The connection box behind a robot starts as a tray: one sheet of 3 mm steel bent into a U, with a floor and two walls. Both ends of the U are open, and this part closes one of them.

Measured from the underside of the floor, the walls end at 221 mm. Between them the U is 482 mm wide, with an inner bend radius of 3 mm. A flat frame, 30 mm wide and 8 thick, will be welded on top, so all upper edges must lie in one plane.

The box holds electronics, and coolant mist must stay out for good. No lines pass through this side, and it carries no load beyond a knock in handling. The outside is painted and should look smooth. We need 200 a year.

A permanent seal with no openings means a welded wall, so the part can be a plain sheet without flanges or holes.

It sits inside the U, not over its ends: 482 mm wide and 218 high, from the top of the floor to the walls' upper edge. Its outer face is then flush with the tray's edges. The seam lies on the outside corner, where it can be welded all round and ground flat before painting. The two lower corners are rounded to 3 mm and follow the bends, so no gap is left for the weld to bridge.

DC01 of 3 mm matches the tray. Equal thickness on both sides of the seam heats evenly and warps less, and the sheet resists knocks without ribs. It is laser-cut, with no bending, and one shape serves both ends.

The part in build123d (millimetres):

```python
"""Box side."""

from build123d import *

BOX_SIZE, BOX_SHEET = (488, 480, 232), 3
BOX_RIM = (30, 8)
UP = Plane.XY


def outline(points):
    """A sketch through points; a third number rounds that corner."""
    with BuildSketch(mode=Mode.PRIVATE) as sketch:
        flat = [p[:2] for p in points]
        clockwise = sum(a[0] * b[1] - a[1] * b[0] for a, b in zip(flat, flat[1:] + flat[:1])) < 0
        Polygon(*(flat[::-1] if clockwise else flat), align=None)
        for x, y, radius in (p for p in points if len(p) == 3):
            fillet(sketch.vertices().sort_by_distance((x, y, 0))[0], radius)
    return sketch.sketch


def pad(points, start, end, plane=UP, mode=Mode.ADD, edge=0):
    """Extrudes an outline between two levels of a plane; edge rounds both rims."""
    with BuildPart(mode=Mode.PRIVATE) as feature:
        extrude(UP.offset(min(start, end)) * outline(points), abs(end - start))
        if edge:
            fillet(feature.edges().group_by(Axis.Z)[0] + feature.edges().group_by(Axis.Z)[-1], edge)
    add(plane.location * feature.part, mode=mode)


TRAY_HIGH = BOX_SIZE[2] - BOX_SHEET - BOX_RIM[1]


def box_side_outline():
    """The inside of the tray's U."""
    x, t = BOX_SIZE[0] / 2 - BOX_SHEET, BOX_SHEET
    return [(-x, TRAY_HIGH), (-x, t, t), (x, t, t), (x, TRAY_HIGH)]


with BuildPart() as part:
    pad(box_side_outline(), 0, BOX_SHEET)

result = part.part
```
